- Upright in the frame of a small planting robot. It holds down the inner end of a boom and carries a panel and a bar.
- Datum: centre of its foot, which stands on a crossbar 19.05 mm wide. x is forward, z up.
- Front face: a joining plate with M4 bolts at z 12.5 and 35.5; a panel with M4 screws at z 326 and 356, put in from the front only; a 19.05 mm square bar across it, axis at z 395.5, with one M4 bolt at z 392.5.
- Rear face: the boom, 19.05 mm square and level, axis at z 250, with two M4 bolts on a diagonal, 9 mm apart each way.
- The boom lifts with up to 15 N; the bar weighs on it with 10 N.
- Humid greenhouse. Two a year.

The loads are small: 15 N acting 19 mm off the axis is 0.3 N m, or about 0.5 MPa in a 19.05 x 1.6 mm square tube. The joints set the size. Two M4 bolts 9 mm apart each way, so 12.7 mm on the diagonal, need a flat face about this wide, and it matches the members that lie against it.

I saw it from 6063-T6 tube, 405 mm long, so that it ends flush with the top of the bar. Bolts that go right through have 4.5 mm holes. The wall on the nut's side is opened to 6.6 mm, so that a sleeve can go in round each bolt and keep the walls from being squeezed together.

Nobody can hold a nut behind the panel's screws. Those two places get 6.1 mm holes in the front wall only, for M4 rivet nuts. Powder coat protects it from the damp.

The part in CadQuery (millimetres):

```python
"""Rear post. The places below are the whole machine's, with the centre of the post's foot at (40, 20, 130); the finished solid has that centre as its origin."""

import cadquery as cq

TUBE, WALL = 19.05, 1.6
HALF = TUBE / 2
LAP = [(-4.5, -4.5), (4.5, 4.5)]
CLEAR = 4.5
CRUSH = 6.6  # hole of the crush tube round a bolt that goes through a tube
RIVET_NUT = 6.1  # hole
BASE_TOP = 130
BASE_Z = BASE_TOP - HALF
REAR_X = 40
TOWER_TOP, REAR_POST_Y = 535, 20
TOP_Z, FEED_Z = TOWER_TOP - HALF, 380
GUSSET_BOLTS = [(REAR_POST_Y, BASE_Z + v) for v in (22, 45)]
VALVE_BAR_BOLTS = [(REAR_POST_Y, TOP_Z - 3)]
FEED_BOLTS = [(REAR_POST_Y + u, FEED_Z + v) for u, v in LAP]
PANEL_BOLTS = [(REAR_POST_Y, z) for z in (456, 486)]


def drill(x, points, d, length):
    """Holes along x from that place, at these (y, z) points."""
    return cq.Workplane("YZ", origin=(x, 0, 0)).pushPoints(points).circle(d / 2).extrude(length)


post = (
    cq.Workplane("XY", origin=(REAR_X, REAR_POST_Y, BASE_TOP))
    .rect(TUBE, TUBE)
    .rect(TUBE - 2 * WALL, TUBE - 2 * WALL)
    .extrude(TOWER_TOP - BASE_TOP)
)

# A crush tube goes in through one wall and bears on the other; a rivet nut takes one wall only.
post = (
    post.cut(drill(REAR_X - HALF - 1, GUSSET_BOLTS + FEED_BOLTS + VALVE_BAR_BOLTS, CLEAR, TUBE + 2))
    .cut(drill(REAR_X - HALF, GUSSET_BOLTS + VALVE_BAR_BOLTS, CRUSH, WALL))
    .cut(drill(REAR_X + HALF - WALL, FEED_BOLTS, CRUSH, WALL))
    .cut(drill(REAR_X + HALF - WALL, PANEL_BOLTS, RIVET_NUT, WALL))
)

result = post.translate((-REAR_X, -REAR_POST_Y, -BASE_TOP))
```
